- Purpose: sealing and flexing body of a 150 mm suction cup that lifts 27 kg with a safety factor of 4, so the pull can reach 1,060 N.
- Datum: centre of the top face. It meets a flat 70 mm adapter face with an 11 mm air bore and four M6 holes on a 40 mm circle.
- The head contains a steel disc, 108.5 mm across and 4.76 mm thick, underside 7 mm below the datum. Its holes are a 15 mm bore, four of 6.6 mm on the 40 mm circle and twelve of 6 mm on an 84 mm circle.
- M6 button heads, 10.5 mm across and 3.3 mm high, bear on that underside, within the vacuum.
- Movement: 25 mm of closing or more; 5 degrees of slope either way.
- Space when relaxed: 90 mm high, 187 mm across.
- Drawing oil, carton dust, 5 to 80 °C.
- 10,000 pieces a year.

At this size the difficulty is getting the moulding off its core. The 103 mm waist must stretch about 1.4 times to pass the inside of the fold, and a thick head resists. So the head is only 10 mm thick, and a ring groove, 62 mm in mean diameter, 5 mm wide and 1.5 mm deep, takes more rubber out of the ceiling. The price is shallow counterbores: the button heads stand 0.3 mm proud.

Nitrile of 50 Shore A is compression moulded round the disc. Twelve blind holes on a 78 mm circle are left by pins that carry the disc's outer part in the mould.

The lower cone is 2.8 mm thick. The upper one grows from 3 mm at the fold to 5 mm at the root, which takes the folded stack. The stroke is 45.7 mm less two walls and a 1.9 mm pad, or 38 mm. A 0.6 mm bead, 60.5 mm across, seals port and screws together.

CAD program (build123d, mm):

```python
"""Cup 150.

The origin is on the centre line at the steel disc's underside, 7 mm below the brief's datum; Z points up to the adapter.
"""

import math
from typing import NamedTuple
from build123d import *

SIZES = (40, 50, 63, 80, 100, 125, 150)  # nominal sealing diameters


def by_size(*values):
    return dict(zip(SIZES, values, strict=True))


class Mount(NamedTuple):
    """The face that is screwed to the gripper's adapter."""

    port_d: float
    recess_d: float
    lining: float  # rubber between the port and the plate's bore
    holes: int
    hole_d: float  # in the rubber
    clearance_d: float  # in the plate, to ISO 273 medium
    circle_d: float
    counterbore_d: float
    seat: float  # top face to the screw heads' seat


MOUNT_M3 = Mount(port_d=6, recess_d=11, lining=1, holes=3, hole_d=4, clearance_d=3.4, circle_d=18, counterbore_d=6.5, seat=3.5)
MOUNT_M4 = Mount(port_d=8, recess_d=15, lining=1.5, holes=4, hole_d=5, clearance_d=4.5, circle_d=34, counterbore_d=8, seat=4.5)
MOUNT_M5 = Mount(port_d=10, recess_d=20.5, lining=2, holes=4, hole_d=6, clearance_d=5.5, circle_d=40, counterbore_d=9.5, seat=6.5)
MOUNT_63 = MOUNT_M4._replace(hole_d=4.5)  # the same face, with plain M4 clearance holes
MOUNT_150 = MOUNT_M5._replace(port_d=11, recess_d=21, hole_d=8, clearance_d=6.6, counterbore_d=12, seat=7)
MOUNT = by_size(MOUNT_M3, MOUNT_M3, MOUNT_63, MOUNT_M4, MOUNT_M5, MOUNT_M5, MOUNT_150)
HEIGHT = by_size(20.5, 24, 31.5, 35.5, 45.5, 53, 64.5)
HEAD_D = by_size(30, 40.5, 51, 65, 81.5, 107, 111)
HEAD_EDGE_R = by_size(0.8, 1.5, 2, 1.5, 1.5, 3, 3)
HEAD_DRAFT = 3  # degrees
SHOULDER_Z = by_size(16.5, 19, 25, 28.5, 37, 44, 51.5)
SHOULDER_R = by_size(1.5, 2, 3, 3, 3, 5, 6)
FOLD_D = by_size(43.2, 54, 69, 85.1, 106.7, 136.5, 153)
FOLD_Z = by_size(9.8, 11.6, 16, 16.5, 22.5, 27.5, 31.5)
FOLD_R = by_size(1.2, 1.5, 1.8, 2, 2.5, 3, 3.5)
WAIST_Z = by_size(5.5, 6.5, 8.5, 9, 12.5, 15, 17.5)
LIP_D = by_size(41.4, 51.9, 67.5, 83, 104, 132.5, 154.5)
SEAL_D = by_size(40, 50, 65, 80, 100, 129, 150)  # where the tapering lip first meets the work
LIP_EDGE = 0.4  # height of the lip's rim
SEAM_W, SEAM_H = 0.4, 0.15
HEAD_SEAM_Z = {150: 61}
BEAD_D = by_size(26.5, 26.5, 44, 46, 55, 56, 60.5)
BEAD_W = by_size(0.8, 0.8, 1, 1, 1.2, 1.2, 1.8)
BEAD_H = by_size(0.3, 0.3, 0.4, 0.4, 0.5, 0.5, 0.6)
HEAD_T = by_size(7.5, 7.5, 10, 9.5, 11.5, 10, 10)  # top face to the ceiling
FREE_DEPTH = {s: HEIGHT[s] - HEAD_T[s] for s in SIZES}  # lip to ceiling
ROOT_WALL = by_size(3.7, 3.7, 4.8, 4.9, 5, 5, 5)  # of the upper cone, at the shoulder
FOLD_WALL = by_size(1.8, 2, 2.2, 2.4, 2.6, 2.8, 3)  # of the upper cone, at the fold
WAIST_BORE = by_size(28.4, 35.7, 45.5, 58.4, 68.6, 88.6, 103)
WALL = by_size(1.5, 1.8, 2, 2.2, 2.4, 2.8, 2.8)  # of the lower cone
BEND_R = by_size(0.5, 0.6, 0.7, 0.8, 1, 1.2, 1.4)  # at the fold and the waist
WAIST_WALL, WAIST_LAND, CEILING_R = 1.2, 0.6, 3  # in walls: across the waist, its bore's height, the ceiling's blend
GROOVED = (100, 125, 150)
GROOVE_D, GROOVE_W, GROOVE_H, GROOVE_R = 62, 5, 1.5, 0.5
PADS = 6
PAD_W = by_size(2.5, 3, 4, 5, 6.5, 7.5, 8.5)
PAD_H = by_size(0.8, 0.9, 1.1, 1.3, 1.5, 1.7, 1.9)
PAD_SPAN = (0.1, 0.8)  # shares of the lower cone's slope, from the fold inward
PLATE_D = by_size(28, 37, 48.5, 60, 79, 104, 108.5)
PLATE_T = by_size(1.9, 1.9, 2.28, 2.28, 3.42, 3.42, 4.76)  # stock gauges
KEYS = by_size(3, 3, 4, 4, 4, 12, 12)
KEY_D = by_size(3, 3, 5, 5, 6, 5, 6)
KEY_CIRCLE = by_size(18, 18, 34, 34, 40, 84, 84)
RESTS, REST_D = 12, 6
REST_CIRCLE = {100: 62, 125: 84, 150: 78}
HOLE_ANGLE = by_size(60, -10, 60, 43, 0, 27, 60)  # the first screw hole, from the waist's seam
PAD_ANGLE = 180 / PADS  # no pad lies on that seam
ACROSS, UP = Vector(1, 0), Vector(0, 1)  # in a half section


def seat_z(size):
    """Height of the screw seat, the pieces' origin, above the lip."""
    return HEIGHT[size] - MOUNT[size].seat


def section_plane(size):
    """Upright through the centre line, with its origin in the lip's plane."""
    return Plane.XZ.shift_origin((0, 0, -seat_z(size)))


def on_head(size, height):
    """The point of the head's drafted side at that height, in section."""
    return Vector(HEAD_D[size] / 2 + (HEIGHT[size] - height) * math.tan(math.radians(HEAD_DRAFT)), height)


def on_fold(size, point, side):
    """Where a cone from the point runs into the fold's round nose: side is 1 from below, -1 from above."""
    centre = Vector(FOLD_D[size] / 2 - SEAM_H - FOLD_R[size], FOLD_Z[size])
    reach = point - centre
    turn = side * math.degrees(math.acos(FOLD_R[size] / reach.length))
    return centre + reach.normalized().rotate(Axis.Z, turn) * FOLD_R[size]


def lower_cone(size):
    """The two ends of the lower cone's outer face in section: at the fold and at the waist."""
    waist = Vector(WAIST_BORE[size] / 2 + WAIST_WALL * WALL[size], WAIST_Z[size])
    return on_fold(size, waist, 1), waist


def upper_cone(size):
    """The two ends of the upper cone's outer face in section: at the shoulder and at the fold."""
    shoulder = on_head(size, SHOULDER_Z[size])
    return shoulder, on_fold(size, shoulder, -1)


def roof(size):
    """The upper cone's inner face in section: a point under the shoulder, and its direction toward the fold."""
    shoulder, above = upper_cone(size)
    inward = (above - shoulder).normalized().rotate(Axis.Z, -90)
    root = shoulder + inward * ROOT_WALL[size]
    return root, (above + inward * FOLD_WALL[size] - root).normalized()


def crossing(point, way, other, other_way):
    """Where two lines of the section meet."""
    return point + way * ((other - point).cross(other_way).Z / way.cross(other_way).Z)


def corner(sketch, point):
    return sketch.vertices().sort_by_distance(point)[0]


def outer_section(size):
    """Half section of the outside: bead, head, upper cone, fold, lower cone, waist and lip."""
    top, step = on_head(size, HEIGHT[size]), []
    if size in HEAD_SEAM_Z:
        seam = on_head(size, HEAD_SEAM_Z[size])
        top, step = top - ACROSS * SEAM_H, [seam - ACROSS * SEAM_H, seam]
    shoulder, above = upper_cone(size)
    below, waist = lower_cone(size)
    lip = LIP_D[size] / 2
    bead_in, bead_out = (Vector((BEAD_D[size] + side * BEAD_W[size]) / 2, top.Y) for side in (-1, 1))
    with BuildSketch() as section:
        with BuildLine():
            Polyline(below, waist, (lip, LIP_EDGE), (lip, 0), (0, 0), (0, top.Y), bead_in)
            SagittaArc(bead_in, bead_out, BEAD_H[size])
            Polyline(bead_out, top, *step, shoulder, above)
            RadiusArc(above, below, FOLD_R[size])
        make_face()
        fillet(corner(section, top), HEAD_EDGE_R[size])
        fillet(corner(section, shoulder), SHOULDER_R[size])
        fillet(corner(section, waist), BEND_R[size])
        # Seam round the fold
        with Locations((FOLD_D[size] / 2 - SEAM_W / 2, FOLD_Z[size])):
            Circle(SEAM_W / 2)
    return section.sketch


def room_section(size):
    """Half section of the vacuum room: sealing edge, waist, fold and ceiling."""
    below, waist = lower_cone(size)
    slope = (below - waist).normalized()
    inner = waist + slope.rotate(Axis.Z, 90) * WALL[size]
    fold = crossing(inner, slope, *roof(size))
    over = crossing(inner, slope, ACROSS * WAIST_BORE[size] / 2, UP)
    under = over - UP * WAIST_LAND * WALL[size]
    ceiling = crossing(UP * FREE_DEPTH[size], ACROSS, *roof(size))
    with BuildSketch() as section:
        with BuildLine():
            Polyline((0, 0), (SEAL_D[size] / 2, 0), under, over, fold, ceiling, (0, ceiling.Y), close=True)
        make_face()
        fillet([corner(section, point) for point in (under, over, fold)], BEND_R[size])
        fillet(corner(section, ceiling), CEILING_R * WALL[size])
        if size in GROOVED:
            with Locations((GROOVE_D / 2, FREE_DEPTH[size])):
                RectangleRounded(GROOVE_W, 2 * GROOVE_H, GROOVE_R)
    return section.sketch


def pad(size):
    """One spacer pad: a low round rib down the lower cone, cut off upright outside and level inside."""
    below, waist = lower_cone(size)
    start, end = (section_plane(size).from_local_coords(below + (waist - below) * share) for share in PAD_SPAN)
    radius = PAD_W[size] ** 2 / (8 * PAD_H[size]) + PAD_H[size] / 2
    with BuildPart() as rib:
        with BuildSketch(Plane(start, x_dir=(0, 1, 0), z_dir=end - start)):
            with Locations((0, PAD_H[size] - radius)):
                Circle(radius)
            split(bisect_by=Plane.ZX.offset(-PAD_H[size] / 2))
        extrude(amount=(end - start).length)
        split(bisect_by=Plane.YZ.offset(start.X), keep=Keep.BOTTOM)
        split(bisect_by=Plane.XY.offset(end.Z))
    return rib.part


def outside(size):
    """The cup's outer shape as one solid, with its pads."""
    section, rib = outer_section(size), pad(size)
    with BuildPart() as body:
        with BuildSketch(section_plane(size)):
            add(section)
        revolve(axis=Axis.Z)
        with PolarLocations(0, PADS, PAD_ANGLE):
            add(rib)
    return body.part


def screw_places(size):
    return PolarLocations(MOUNT[size].circle_d / 2, MOUNT[size].holes, HOLE_ANGLE[size])


def key_places(size):
    return PolarLocations(KEY_CIRCLE[size] / 2, KEYS[size], HOLE_ANGLE[size] + 180 / KEYS[size])


def rest_places(size):
    return PolarLocations(REST_CIRCLE[size] / 2, RESTS, HOLE_ANGLE[size])


def room(size):
    """The vacuum room as one solid."""
    section = room_section(size)
    with BuildPart() as air:
        with BuildSketch(section_plane(size)):
            add(section)
        revolve(axis=Axis.Z)
    return air.part


def plate_bore(size):
    return MOUNT[size].port_d + 2 * MOUNT[size].lining


def plate(size):
    """The steel plate, which keeps the head flat and carries the load to the screws."""
    with BuildPart() as disc:
        with BuildSketch():
            Circle(PLATE_D[size] / 2)
            Circle(plate_bore(size) / 2, mode=Mode.SUBTRACT)
            with screw_places(size):
                Circle(MOUNT[size].clearance_d / 2, mode=Mode.SUBTRACT)
            with key_places(size):
                Circle(KEY_D[size] / 2, mode=Mode.SUBTRACT)
        extrude(amount=PLATE_T[size])
    return disc.part


size = 150

mount, skin, hollow, insert = MOUNT[size], outside(size), room(size), plate(size)
with BuildPart() as body:
    add(skin)
    add(hollow, mode=Mode.SUBTRACT)
    # Port and screw holes
    with BuildSketch():
        Circle(mount.port_d / 2)
        with screw_places(size):
            Circle(mount.hole_d / 2)
    extrude(amount=HEAD_T[size], both=True, mode=Mode.SUBTRACT)
    # Counterbores and rest holes, from the suction side up to the plate
    with BuildSketch():
        with screw_places(size):
            Circle(mount.counterbore_d / 2)
        if size in REST_CIRCLE:
            with rest_places(size):
                Circle(REST_D / 2)
    extrude(amount=-HEAD_T[size], mode=Mode.SUBTRACT)
    # Recess round the port, from the top face down to the plate
    with BuildSketch(Plane.XY.offset(PLATE_T[size])):
        Circle(mount.recess_d / 2)
    extrude(amount=mount.seat, mode=Mode.SUBTRACT)
    add(insert, mode=Mode.SUBTRACT)

result = body.part
```
